A live brass brush guide must be held, insulated, in the aluminium wall of a motor. The piece between them is yours; 1,000 a year.

Distances run outward from the motor's axis. The guide is 15 mm outside and ends at 34.8 mm; leave it bare below 21 mm, where its lead clips on. It must never turn or shift in your piece.

The wall has an 18 mm radial hole, with a 22.5 mm spot face at 34.6 mm. The hole's edge at that face has a 0.3 mm chamfer. Beside the hole, 8.5 mm from its axis toward the motor's rear, is a notch 2.5 mm across and 3.5 deep for clocking.

From outside comes an M16 × 1 screw cap. Its nose clamps a 0.3 mm contact plate against the guide's end, and it needs full thread from 37.3 mm outward. Brushes are changed often. Expect 60 V, carbon dust and a hot motor whose winding is rated for 180 °C.

Insulation, heat and a firm grip on the brass all point to moulding the plastic directly over the guide. I use PPS with 40% glass, which keeps its strength in a hot motor. On a plain round guide only the plastic's grip would hold, and once heat relaxes that, the guide may turn or shift. So two opposite pegs of the plastic, 3 mm across, reach 1 mm into the brass at 28 mm, a quarter turn from the rib, and lock it both ways. I ask the guide's designer for the two blind holes that they fill, 3 mm across and 1 mm deep, made before the guide is moulded in. The pegs' hold against the cap's tightening is to be tested.

The body is 17.8 mm across, so it bonds into the 18 mm hole with 0.1 mm of glue all round, and its wall over the guide is 1.4 mm. It starts at 21 mm and leaves the nose free for the clip.

A 19.5 mm head rests on the spot face and sets the depth. Under it, a 2.3 mm rib, 3 mm long, drops into the notch and fixes the angle. The corner beneath the head has a 0.4 mm radius.

The head reaches out to 41.2 mm. Its M16 × 1 thread is tapped 5.9 mm deep, to 35.3 mm. The tap's lead spoils the last two pitches, so full thread starts at 37.3 mm as asked. The head keeps 1.75 mm of wall outside the thread.

The model, in FreeCAD:

```python
"""Brush holder. Insulating sleeve, moulded over the guide; the cap screws into its mouth.

z = 0 is the guide's inner end, 15.6 mm from the motor's axis; z points outward, y toward the motor's rear.
"""

import math
import FreeCAD as App
import Part
from FreeCAD import Vector

EDGE = 0.3  # broken edge
LEAD_IN = 0.5  # chamfer at the body's foot


class BRUSH:
    seat = 34.6
    head = 19.5
    mouth = 41.2
    cap = 16
    guide = 15
    nose = 15.6
    foot = 21
    bore = 18


PLATE_T = 0.3
PLATE_DEPTH = 6.1
TAP_CLEAR = 0.5
HOLDER_PLAY, ROOT_R = 0.2, 0.4  # the holders are bonded in their seats
KEY_SEAT_D, KEY_L = 2.5, 3  # a rib under the holder's head clocks it
LOCK_D, LOCK_DEPTH, LOCK_AT = 3, 1, 28  # pegs that fill the guide's blind holes, at that distance from the motor's axis

b = BRUSH
b.thread = PLATE_DEPTH + PLATE_T - TAP_CLEAR  # as deep as the tap's tip goes; its lead takes two pitches of that
b.key = (b.head - KEY_SEAT_D) / 2  # from the holder's axis

foot, seat, mouth, body = b.foot - b.nose, b.seat - b.nose, b.mouth - b.nose, b.bore - HOLDER_PLAY

# half section in the YZ plane, from the root fillet's outer end round to its lower end
outline = Part.makePolygon([Vector(0, r, z) for r, z in [
    (body / 2 + ROOT_R, seat),
    (b.head / 2, seat),
    (b.head / 2, mouth - EDGE),
    (b.head / 2 - EDGE, mouth),
    (0, mouth),
    (0, foot),
    (body / 2 - LEAD_IN, foot),
    (body / 2, foot + LEAD_IN),
    (body / 2, seat - ROOT_R),
]])
bend = ROOT_R * (1 - math.sqrt(0.5))
root = Part.Arc(
    Vector(0, body / 2, seat - ROOT_R),
    Vector(0, body / 2 + bend, seat - bend),
    Vector(0, body / 2 + ROOT_R, seat),
).toShape()
section = Part.Face(Part.Wire(outline.Edges + [root]))
holder = section.revolve(Vector(0, 0, 0), Vector(0, 0, 1), 360)

key = Part.makeCylinder((KEY_SEAT_D - HOLDER_PLAY) / 2, KEY_L, Vector(0, b.key, seat - KEY_L))
holder = holder.fuse(key).removeSplitter()

# guide's bore and the cap's thread
holder = holder.cut(Part.makeCylinder(b.guide / 2, mouth - foot + 2, Vector(0, 0, foot - 1)))
holder = holder.cut(Part.makeCylinder(b.cap / 2, b.thread + 1, Vector(0, 0, mouth - b.thread)))

pegs = [
    Part.makeCylinder(
        LOCK_D / 2, 2 * LOCK_DEPTH,
        Vector(side * b.guide / 2 - LOCK_DEPTH, 0, LOCK_AT - b.nose), Vector(1, 0, 0))
    for side in (-1, 1)
]  # half of each peg's length lies in the wall
holder = holder.multiFuse(pegs).removeSplitter()

result = holder
Part.show(result)
```
